We need the pillars that hold a small quadcopter's two carbon decks apart. The decks are 2.5 mm thick and their facing surfaces are 18 mm apart. That distance also locates a press-fitted camera cage, so it must hold within a few hundredths. Each pillar takes an M3 x 8 screw through the deck at each end. Printed collars with a 5.3 mm bore slide over two of the six, and a cable tie goes round two others. At full thrust the 360 g payload on the upper deck presses on the six together with 26 N; crashes add knocks from any side. Outdoor use, damp grass. 2,400 a year.

The length is given, 18 mm, and it is the one size that matters, so I face both ends on the lathe. A 5 mm diameter leaves the collars 0.3 mm of play. Round an M3 thread that is still a 1 mm wall, with 12.6 mm² of section; even all 26 N on one post would be about 2 MPa.

Aluminium 6061 is light and turns cleanly, and black anodising deals with the damp. Each screw reaches 5.5 mm in, nearly two diameters of thread. The two together use 11 of the 18 mm, so they can't meet, and I run one hole straight through and tap it from both ends; blind holes would only trap chips. Both ends have 0.3 mm chamfers, outside, so that the collars start easily.

The model, in CadQuery:

```python
"""Post."""

import cadquery as cq

STANDOFF_D, POST_L = 5, 18
EDGE = 0.3

result = (
    cq.Workplane("XY")
    .circle(STANDOFF_D / 2)
    .extrude(POST_L)
    .edges("%CIRCLE")
    .chamfer(EDGE)
    .faces(">Z")
    .workplane()
    .hole(2 * 1.5)
)
```
